Closes the rear end of an air cylinder and is one of its two mounting faces. Datum: centre of the mounting face, z inward.

- Barrel: end face at z = 14, 58 mm square with 7 mm corners, 40 mm bore with a 0.6 mm lead-in; sealed by a 41 × 1.5 O-ring.
- Barrel switch slots, 6.6 wide and 5.5 deep, seen from outside with z up: 1.3 mm right of middle on all faces, also 8.2 mm left except on the port face. Switches enter through this head.
- Four sleeve nuts on a 42 mm square: 9 mm shanks, heads 12 × 4, below the face. Each pulls 3.5 kN, 7.2 kN hot.
- Bumper ring: 30 outside, bore 19 widening at 14° a side, 2.5 thick.
- Piston lands at z = 16.5, up to 1 mm lower in a blow of 3.9 kN. Its nut, 15 mm over corners, and stud reach z = 8.5.
- G1/8 port, 14 mm collar; passage 2.5 mm or wider.
- 10 bar, −20 to +80 °C; 1,500 a year.

The head must locate the barrel, seal it, let air in and leave room for a nut. I mill it from 6061-T6 square bar and anodise it black, so spigot and O-ring groove can be cut in one set-up.

The 39.93 mm spigot is 2.6 mm high and leaves 1.8 mm of true cylinder in the bore after both chamfers. The groove is 1.15 mm deep, which squeezes the 1.5 mm cord by 23%.

The bumper snaps over an undercut boss, 20 mm at the top and 1.5 mm high. The 16 mm pocket inside it goes down to z = 6.5, 2 mm below the stud, so a full bumper stroke still clears.

The port's 3 mm drilling comes up between bumper and spigot, where neither covers it. Its 14.1 mm spot face just runs out of both faces. The switch notches are 7 mm wide and 6.1 mm deep, so their round roots clear the switch.

CAD program (FreeCAD, mm):

```python
"""Rear head."""

from math import radians, tan
import FreeCAD as App
import Part
from FreeCAD import Vector

BORE = 40
SIDE, CORNER_R = 58, 7
HEAD_T = 14
EDGE = 0.3
SPIGOT_PLAY = 0.07
GROOVES_AT = (1.3, -8.2)
GROOVED_FACES = {0: 1, 90: 2, 180: 2, 270: 2}  # turn from the port face: grooves
NOTCH_W, NOTCH_EDGE_R = 7, 0.5  # heads: open, so that a switch slides in from the end
NOTCH_ROOT_R, NOTCH_DEPTH = 1.6, 6.1  # the cutter's round corners are sunk clear of the T-slot's
PORT_X = -9.6
PORT_D = 9.728
PORT_CORE = 8.8
PORT_MOUTH = 10.2
SPOT_D, SPOT_DEPTH = 14.1, 0.8  # spot face for a fitting's 14 mm collar; it just runs out of both faces
PORT_THREAD, PORT_DEPTH = 10, 18.5
FEED_D, FEED_Y = 3, -13.7  # drilling from a port to its chamber
SPIGOT_BORE, SPIGOT_H, SPIGOT_EDGE = 37, 2.6, 0.2
GLAND_D = 44.2
GLAND_W = 2
GLAND_DEPTH = 1.15
BOSS_D, BOSS_H, BOSS_UNDERCUT = 20, 1.5, 14  # the undercut, in degrees, keeps the bumper on
POCKET_D, POCKET_DEPTH = 16, 9  # room for the piston nut
CENTRING_D, CENTRING_DEPTH = 6, 4
PATTERN = 42
NUT_HOLE = 9.4
NUT_SEAT_D = 12.5
NUT_SEAT_DEPTH = 4.2
SPIGOT_D = BORE - SPIGOT_PLAY
BOSS_SLOPE = tan(radians(BOSS_UNDERCUT))
BOSS_ROOT_D = BOSS_D - 2 * BOSS_H * BOSS_SLOPE
CORNERS = [(x * PATTERN / 2, y * PATTERN / 2) for x, y in ((1, 1), (-1, 1), (-1, -1), (1, -1))]
GROOVES = [(turn, at) for turn, count in GROOVED_FACES.items() for at in GROOVES_AT[:count]]


def drill_point(d):
    """Height of the cone that a 140 degree drill leaves."""
    return d / 2 * tan(radians(20))


def edges_at(shape, z):
    """Edges whose centre lies at height z."""
    return [edge for edge in shape.Edges if abs(edge.CenterOfMass.z - z) < 0.01]


def on_notch_mouth(edge):
    """Whether an upright edge is where a notch meets the side of the head."""
    x, y = abs(edge.CenterOfMass.x), abs(edge.CenterOfMass.y)
    return max(x, y) > SIDE / 2 - 0.01 and min(x, y) < SIDE / 4


head = Part.makeBox(SIDE, SIDE, HEAD_T, Vector(-SIDE / 2, -SIDE / 2, 0))
head = head.makeFillet(CORNER_R, edges_at(head, HEAD_T / 2))
notch = Part.makeBox(NOTCH_W, 2 * NOTCH_DEPTH, HEAD_T, Vector(-NOTCH_W / 2, -NOTCH_DEPTH, 0))
notch = notch.makeFillet(NOTCH_ROOT_R, edges_at(notch, HEAD_T / 2))
for turn, at in GROOVES:
    placed = notch.translated(Vector(at, -SIDE / 2, 0))
    head = head.cut(placed.rotated(Vector(0, 0, 0), Vector(0, 0, 1), turn))
head = head.makeFillet(NOTCH_EDGE_R, [e for e in edges_at(head, HEAD_T / 2) if on_notch_mouth(e)])
head = head.makeChamfer(EDGE, edges_at(head, 0))

# seats of the sleeve nuts
for x, y in CORNERS:
    head = head.cut(Part.makeCylinder(NUT_HOLE / 2, HEAD_T, Vector(x, y, 0)))
    head = head.cut(Part.makeCylinder(NUT_SEAT_D / 2, NUT_SEAT_DEPTH, Vector(x, y, 0)))

# spigot
spigot = Part.makeCylinder(SPIGOT_D / 2, SPIGOT_H, Vector(0, 0, HEAD_T))
spigot = spigot.makeChamfer(SPIGOT_EDGE, edges_at(spigot, HEAD_T + SPIGOT_H))
spigot = spigot.cut(Part.makeCylinder(SPIGOT_BORE / 2, SPIGOT_H, Vector(0, 0, HEAD_T)))
head = head.fuse(spigot)

# O-ring groove
gland_floor = Vector(0, 0, HEAD_T - GLAND_DEPTH)
gland = Part.makeCylinder(GLAND_D / 2, GLAND_DEPTH, gland_floor).cut(
    Part.makeCylinder(GLAND_D / 2 - GLAND_W, GLAND_DEPTH, gland_floor))
head = head.cut(gland)

# boss for the bumper
boss = Part.makeCone(BOSS_ROOT_D / 2, BOSS_D / 2, BOSS_H, Vector(0, 0, HEAD_T))
head = head.fuse(boss)

# port: spot face, countersink, thread and core, as a half section of (radius, depth) points
section = [
    (0, 0),
    (SPOT_D / 2, 0),
    (SPOT_D / 2, SPOT_DEPTH),
    (PORT_MOUTH / 2, SPOT_DEPTH),
    (PORT_D / 2, SPOT_DEPTH + (PORT_MOUTH - PORT_D) / 2),
    (PORT_D / 2, PORT_THREAD),
    (PORT_CORE / 2, PORT_THREAD),
    (PORT_CORE / 2, PORT_DEPTH),
    (0, PORT_DEPTH + drill_point(PORT_CORE)),
]
outline = Part.makePolygon([Vector(r, depth, 0) for r, depth in section + section[:1]])
port = Part.Face(outline).revolve(Vector(0, 0, 0), Vector(0, 1, 0), 360)
port = port.translated(Vector(PORT_X, -SIDE / 2, HEAD_T / 2))
feed = Part.makeCylinder(FEED_D / 2, HEAD_T, Vector(PORT_X, FEED_Y, HEAD_T / 2))
head = head.cut(port).cut(feed)

pocket = Part.makeCylinder(POCKET_D / 2, POCKET_DEPTH, Vector(0, 0, HEAD_T + BOSS_H - POCKET_DEPTH))
centring = Part.makeCylinder(CENTRING_D / 2, CENTRING_DEPTH)
head = head.cut(pocket).cut(centring)

result = head.removeSplitter()
Part.show(result)
```
